A robotic mower of 17 kg feels obstacles with this part at up to 0.6 m/s (3.1 J). Datum: on the ground under the drive axle, on the centre line; distances are ahead of the axle.

- It covers the machine's whole front, 508 mm wide, and stays within 220 mm ahead.
- It slides 10 mm to the rear on two 8 mm steel pins that it carries, 70 mm left and right, 104 mm high, front ends at 200. Springs round the pins push on it at 188.
- Four rubber buffers, 12 mm across and 20 long with 6 x 7 mm stems, ride on it and start work after 3 mm. They meet lands at 162 (34 mm out) and 160 (104 mm out).
- Hard stops: lands at 162.5 in the middle and at 154, 140 mm out.
- Tyres begin at 120, from 192 to 244 mm out.
- Dock fingers pass over it at 119 mm height, up to 116 mm out.
- Sun, rain, 0 to 45 °C; 20,000 a year.

A part that is hit daily in the sun and can't be painted is moulded in ASA, coloured through. It is a shallow channel with 2.5 mm walls, pulled to the front, open at the back.

Between the ends it is about 20 mm high and stops at 115 mm above the ground, 4 mm below the middle of the dock's fingers; their passage has to be tested. The ends rise into fins in front of the tyres. They end 22 mm short of the tyres, which leaves 12 mm at full stroke, and about 7 mm when only that end is hit.

Bosses grip each pin over 12 mm with 0.08 mm of interference, each backed by a 1.5 mm rib. Four more bosses hold the buffers at 185 and 183 mm ahead: land, plus 3 mm gap, plus 20 mm of rubber. Three pairs of ribs end exactly 10 mm before the hard stops, so the last of a heavy hit goes into ribs and not into the pins. A full-speed hit may get that far, and must be tested.

Ribs of 3 to 5 mm on the 2.5 mm wall, 1.2 to 2 times its thickness, would leave sinks in the front. So every rib is 1.5 mm thick at the front wall, 0.6 of it. At the ends and the hard stops they stand in pairs, with 5 mm between them. Each boss has only one: it stands on the front wall itself, and between two ribs the mould's steel under a buffer's boss would be as thin as 0.2 mm. Beside the single rib that steel still has a weak edge of 0.3 mm, but it is open to the side and over 1 mm thick 3 mm from the boss's middle. The bosses are still above that rule, with 2.2 to 2.7 mm round pins and stems, about 4 mm at the stems' front ends and nearly 6 mm at the pins', and can leave sinks in the front.

The ribs have 0.25° of draft a side, and their steel is polished along the pull. With 0.6°, the deepest, 53 mm at the ends, would thin to 0.4 mm; with 0.25° they keep 1.0 mm. At the outer hard stops, 36 mm deep, a pair ends in 2 x 1.2 mm, where a single 3 mm rib with 0.6° would have 2.0 mm. On the round lands, 9 mm across, the pair has about 15 mm² of contact and the single rib would have 18, so the test of a full-speed hit must look at the ribs' ends too.

The chamfer is stepped, and the ends carry shallow diagonal grooves on their fronts. The outer sides of the fins stay smooth: there the grooves would lie across the pull, with walls that slope about 13° along it where the side has only about 7° of draft, and would lock in the mould by about 0.3 mm.

The part in build123d (millimetres):

```python
"""Bumper. Origin on the ground under the drive axle, on the centre line; x to the machine's left, y to the rear (what lies ahead of the axle has a negative y), z up."""

import math
from functools import cache
from build123d import *

THIN = 2.5
RIB, RIB_PITCH, RIB_DRAFT = 1.6, 6.5, 0.25  # 1.6 at the root makes 1.5 at the inside of the front wall, 0.6 of it, against sinks; their steel is polished along the pull
GRIP = 0.08
SIDES = (1, -1)
BUMPER = [(0, -207), (60, -206), (115, -204), (170, -200), (212, -195), (237, -187), (248.5, -173), (252, -154), (253.5, -132), (254.5, -112)]
BUMPER_Z, BUMPER_CHAMFER = (94.6, 115), [(103, -5), (118, 10)]
BUMPER_BACK = [(0, -173.2), (78, -173), (105, -171.5), (124, -169.5), (140, -165), (168, -147), (186, -142), (270, -142)]
BUMPER_STEPS, STEP_DEPTH = [*[(x, x + 25) for x in (12.5, 62.5, 112.5, 162.5)], (204, 222)], 2.6  # facets that lie lower in the chamfer
FIN_FACE, FIN_CREST = [(262, 96, 0), (262, 127, 0), (240, 127, 8), (237.5, 114.5, 7), (226, 104, 0), (226, 96, 0)], [(-200, 104, 0), (-184, 114, 30), (-166, 124, 14), (-135, 124.5, 0)]
FIN_BACK = [(-141.5, 94, 0), (-151.5, 123.5, 9), (-175, 128, 0)]
RIBBING_X, RIBBING_PITCH, RIBBING_W, RIBBING_DEPTH = (113, 231), 9, 4.4, 0.7  # V-grooves at 45 degrees, on the fronts of the ends
BUMPER_TRAVEL, PIN_X, PIN_Z, PIN_D = 10, 70, 104, 8
PIN_FROM = -200
PIN_GRIP = 12
GUIDE_FRONT = -162.5
BUMPER_STOPS = [(-140, -154), (0, GUIDE_FRONT), (140, -154)]  # the lands of the hard stops, on the machine's body
BUFFER, BUFFER_STEM, BUFFER_GAP, BUFFER_LANDS = (12, 20), (6, 7), 3, [(s * x, y) for s in SIDES for x, y in [(34, -162), (104, -160)]]


def tan(degrees):
    return math.tan(math.radians(degrees))


def rect(x0, x1, y0, y1, r):
    return [(x1, y0, r), (x1, y1, r), (x0, y1, r), (x0, y0, r)]


def centred(w, l, r, x=0, y=0):
    return rect(x - w / 2, x + w / 2, y - l / 2, y + l / 2, r)


def both(half):
    """The corners of a symmetric outline, from those of its left half."""
    return [*half, *[(-x, *rest) for x, *rest in half[::-1] if x]]


def outline(corners, z=0, inset=0):
    """A loop through corners (x, y, radius), anticlockwise, moved inward by inset; z is one height, or one for each corner."""
    flat = [Vector(x, y) for x, y, _ in corners]
    points, radii = [], []
    for k, p in enumerate(flat):
        a, b = (p - flat[k - 1]).normalized(), (flat[(k + 1) % len(flat)] - p).normalized()
        points.append(p + Vector(-a.Y - b.Y, a.X + b.X) * (inset / (1 + a.dot(b))) + Vector(0, 0, z[k] if isinstance(z, list) else z))
        radii.append(corners[k][2] and max(corners[k][2] - inset * math.copysign(1, a.cross(b).Z), 0.2))
    if not any(radii):
        return Wire.make_polygon(points)
    bends = []
    for k, (p, r) in enumerate(zip(points, radii)):
        a, b = (p - points[k - 1]).normalized(), (points[(k + 1) % len(points)] - p).normalized()
        reach = r * tan(a.get_angle(b) / 2)
        bends.append((p - a * reach, [Edge.make_tangent_arc(p - a * reach, a, p + b * reach)] if r else [], p + b * reach))
    return Wire([e for (_, arc, end), (start, _, _) in zip(bends, bends[1:] + bends[:1]) for e in (*arc, Edge.make_line(end, start))])


def slab(corners, z0, z1, inset=0):
    return Solid.extrude(Face(outline(corners, z0, inset)), (0, 0, z1 - z0))


def tapered(corners, z0, z1, draft=1, inset=0):
    """A drafted block: the outline holds at z0 and shrinks toward z1."""
    return Solid.make_loft([outline(corners, z0, inset), outline(corners, z1, inset + abs(z1 - z0) * tan(draft))], ruled=True)


def rib(a, b, z0, z1, t=RIB):
    """A drafted rib from a to b in plan, t thick at its root z0."""
    way = Vector(*b) - Vector(*a)
    return Pos(*a) * Rot(0, 0, math.degrees(math.atan2(way.Y, way.X))) * tapered(rect(0, way.length, -t / 2, t / 2, 0), z0, z1, RIB_DRAFT)


def pair(x):
    """The middles of two thin ribs that do the work of a thick one at x."""
    return [x + s * RIB_PITCH / 2 for s in SIDES]


def turned(*profile):
    """A solid of revolution about z, from points (r, z)."""
    return Solid.revolve(Face(Wire.make_polygon([(r, 0, z) for r, z in profile])), 360, Axis.Z)


def boss(d, z0, z1, at=(0, 0), draft=0.75):
    """A drafted round boss that stands on z0 and is d across at its tip z1."""
    return Pos(*at) * turned((0, z0), (d / 2 + abs(z1 - z0) * tan(draft), z0), (d / 2, z1), (0, z1))


def rod(d, z0, z1, at=(0, 0)):
    return Solid.make_cylinder(d / 2, abs(z1 - z0), Plane((*at, min(z0, z1))))


def cored(d, mouth, end, at=(0, 0)):
    """A moulded hole with the draft of its pin; it is d across half way down."""
    flare = abs(end - mouth) * tan(0.55) / 2
    return Pos(*at) * turned((0, mouth), (d / 2 + flare, mouth), (d / 2 - flare, end), (0, end))


def block(x0, x1, y0, y1, z0, z1):
    return Solid.make_box(x1 - x0, y1 - y0, z1 - z0, Plane((x0, y0, z0)))


def cut(*solids):
    add(list(solids), mode=Mode.SUBTRACT, clean=False)


def join(*solids):
    add(list(solids), clean=False)


def keep(solid):
    add(solid, mode=Mode.INTERSECT, clean=False)


def ring(half, run, facet=None):
    """A level or wavy loop round the mower from the points of its left half; one that ends off the centre line is shut by a line. facet: two points with a flat between them."""
    left = [Vector(p) for p in half]
    right = [Vector(-p.X, p.Y, p.Z) for p in left]
    front = lambda k: Edge.make_spline(right[k:0:-1] + left[:k + 1], parameters=[-s for s in run[k:0:-1]] + run[:k + 1])
    if left[-1].X and not facet:
        return Wire([front(len(half) - 1), Edge.make_line(left[-1], right[-1])])
    if not facet:
        return Wire([Edge.make_spline(left, [(1, 0, 0), (-1, 0, 0)], parameters=run, scale=False),
                     Edge.make_spline(right[::-1], [(-1, 0, 0), (1, 0, 0)], parameters=[run[-1] - s for s in run[::-1]], scale=False)])
    a, b = facet
    back = [2 * run[-1] - s for s in run[b:][::-1]]
    if left[-1].X:
        rest = [Edge.make_spline(left[b:], parameters=run[b:]), Edge.make_line(left[-1], right[-1]), Edge.make_spline(right[b:][::-1], parameters=back)]
    else:
        rest = [Edge.make_spline(left[b:] + right[b:-1][::-1], parameters=run[b:] + back[1:])]
    return Wire([front(a), Edge.make_line(left[a], left[b]), *rest, Edge.make_line(right[b], right[a])])


def stations(half):
    return [sum(math.dist(a[:2], b[:2]) for a, b in zip(half[:k], half[1:])) + 0.0 for k in range(len(half))]


def inward(half, by, down=0):
    """The points of a half loop, moved inward in plan and down."""
    flat, out = [Vector(*p[:2]) for p in half], []
    legs = [(b - a).normalized() for a, b in zip(flat, flat[1:])]
    for k, (x, y, z) in enumerate(half):
        way = legs[max(k - 1, 0)] + legs[min(k, len(legs) - 1)]
        way = way.normalized() if x else Vector(math.copysign(1, way.X), 0)
        out.append((x - way.Y * by, y + way.X * by, z - down))
    return out


def level(half, z):
    return [(p[0], p[1], z) for p in half]


def hull(loops, facet=None):
    """A solid through half loops, with straight flanks between them; the first and the last are level."""
    return Solid.make_loft([ring(half, stations(loops[1]), facet) for half in loops], ruled=True)


UP = (0, 0, 1)
ASTERN = (0, 1, 0)
FRONT = Plane.XZ.location  # sketches seen from the front: x, height, and the distance ahead of the axle


@cache
def bumper_face(inset=0):
    """All that lies behind the bumper's upright front."""
    return hull([inward(level(BUMPER, z), inset) for z in (85, 135)])


def under_chamfer(drop=0):
    (low, out), (high, back) = BUMPER_CHAMFER
    plan = BUMPER[:6] + [(262, -176), (290, -160)]
    return hull([inward(level(plan, z - drop), by) for z, by in ((80, out), (low, out), (high, back))]).fuse(block(-280, 280, -168, -100, 80, high - drop))


@cache
def bumper_form(inset=0):
    with BuildPart() as form:
        join(under_chamfer(1.41 * inset))
        keep(FRONT * tapered(rect(-270, 270, *BUMPER_Z, 0), 105, 215, 0.7, inset))
        steps = [FRONT * tapered(centred(b - a, 30, 0, s * (a + b) / 2, 115), 185, 215, -3, -inset) for a, b in BUMPER_STEPS for s in SIDES]
        cut(Compound(steps).cut(under_chamfer(1.41 * inset + STEP_DEPTH)))
        fin = FRONT * tapered(FIN_FACE, 105, 215, 0.7, inset) & Plane.YZ * slab([(-200, 90, 0), (-100, 90, 0), (-100, 125, 0), *FIN_CREST[::-1]], 200, 270, inset)
        join(fin, fin.mirror(Plane.YZ))
        keep(bumper_face(inset))
    return form.part


def behind_bumper(grow=0):
    slant = Plane.YZ * slab([(-100, 60, 0), (-100, 160, 0), (-175, 160, 0), *FIN_BACK[::-1], (FIN_BACK[0][0], 60, 0)], -280, 280, -grow)
    return slab([(x, y - grow, 0) for x, y in both(BUMPER_BACK + [(270, -40)])], 60, 160).fuse(slant)


def ribbing():
    """The fins' outer sides have no grooves: they would lie across the pull and lock in the mould."""
    def groove(start, way, lean):
        at, out = bumper_face().find_intersection_points(Axis(start, way))[0]
        vee = slab([(0, -RIBBING_DEPTH, 0), (RIBBING_W * 0.7, RIBBING_DEPTH * 0.4, 0), (-RIBBING_W * 0.7, RIBBING_DEPTH * 0.4, 0)], -17, 17)
        return Plane(at, x_dir=out.cross(Vector(UP)), z_dir=UP).location * Rot(0, lean, 0) * vee

    return [groove((s * x, -230, PIN_Z - 2), ASTERN, -45) for s in SIDES for x in range(*RIBBING_X, RIBBING_PITCH)]


BUFFER_SEATS = [(x, y - BUFFER_GAP - BUFFER[1]) for x, y in BUFFER_LANDS]

with BuildPart() as bumper:
    join(bumper_form())
    cut(bumper_form(THIN))
    with BuildPart(mode=Mode.PRIVATE) as ribs:
        join(*[FRONT * rib((x, 85), (x, 135), 210, 125) for s in SIDES for x in pair(s * 195.7)],  # midway between two steps of the chamfer
             *[FRONT * rib((s * PIN_X, 85), (s * PIN_X, 135), 210, -PIN_FROM - PIN_GRIP + 2) for s in SIDES], *[FRONT * rib((x, 85), (x, 135), 210, 1 - y) for x, y in BUFFER_SEATS])
        join(*[FRONT * boss(PIN_D + 4.4, 210, -PIN_FROM - PIN_GRIP, (s * PIN_X, PIN_Z)) for s in SIDES], *[FRONT * boss(BUFFER_STEM[0] + 4.4, 210, -y, (x, PIN_Z)) for x, y in BUFFER_SEATS])
        keep(bumper_form(THIN / 2))
    join(ribs.part)
    cut(behind_bumper())
    join(*[FRONT * rib((at, 90), (at, 118), 210, BUMPER_TRAVEL - y) & bumper_form(THIN / 2) for x, y in BUMPER_STOPS for at in pair(x)])
    cut(*ribbing())
    cut(*[FRONT * rod(PIN_D - GRIP, 180, -PIN_FROM, (s * PIN_X, PIN_Z)) for s in SIDES], *[FRONT * cored(4.6, -PIN_FROM - 1, 3 - PIN_FROM, (s * PIN_X, PIN_Z - 1.2)) for s in SIDES],
        *[FRONT * cored(BUFFER_STEM[0] - 0.4, -y - 1, 17.5 - y, (x, PIN_Z)) for x, y in BUFFER_SEATS])

result = bumper.part
```
